- A flat roof for a small dormer on a toy villa, pressed on by a child's thumb and held without glue.
- Datum: middle of the top edge of the dormer's front, on its outer face.
- The dormer below is 36 mm wide. Two tabs rise from its sides, 17 mm either side of the middle and 9.5 mm behind the datum. Each is 8 mm long front to back, 2 mm thick and 4.5 mm high.
- Behind, the main roof's face crosses the level of the dormer's top edge 17.8 mm behind the datum, and leans back from there at 50° to the horizontal.
- It should shade the front and sides like a real roof.
- It is used indoors and packed flat. The yearly need is 100,000.

A level plate is enough here: 48 x 20 mm, die-cut from 2 mm foam board with no fold.

Two slots take the tabs. They are 7.7 x 1.9 mm, which is 0.3 mm shorter and 0.1 mm narrower than the tabs, so the foam grips them. The tabs then show 2.5 mm above the plate.

The plate overhangs the front by 3 mm and each side by 6 mm. That also leaves 6 mm of board outside each slot, so it doesn't tear out when the roof is pulled off. The rear edge ends 17 mm behind the datum, about 0.8 mm short of the main roof, so the plate seats on the dormer and not on the slope behind. The corners are rounded to 1 mm.

CAD program (CadQuery, mm):

```python
"""Small dormer roof.

The origin lies SHED_OUT (27.5 mm) straight behind the brief's datum, at the same height; y points to the rear and z up.
"""

import cadquery as cq

T = 2
GRIP, PINCH = 0.3, 0.1  # a slot is so much shorter and narrower than its tab, within what the core springs back
SMALL_TAB = 8
EDGE_R = 1
SHED_W = 36
SHED_OUT = 27.5
SHED_TAB = -18
SHED_ROOF_W, SHED_ROOF_D = 48, 20
VERGE = 3  # the roof reaches so far in front of the dormer

front = -SHED_OUT - VERGE
roof = (
    cq.Workplane("XY", origin=(0, front + SHED_ROOF_D / 2, 0))
    .rect(SHED_ROOF_W, SHED_ROOF_D)
    .extrude(T)
    .edges("|Z")
    .fillet(EDGE_R)
)
slots = (
    cq.Workplane("XY")
    .pushPoints([(side * (SHED_W - T) / 2, SHED_TAB) for side in (-1, 1)])
    .rect(T - PINCH, SMALL_TAB - GRIP)
    .extrude(T)
)

result = roof.cut(slots)
```
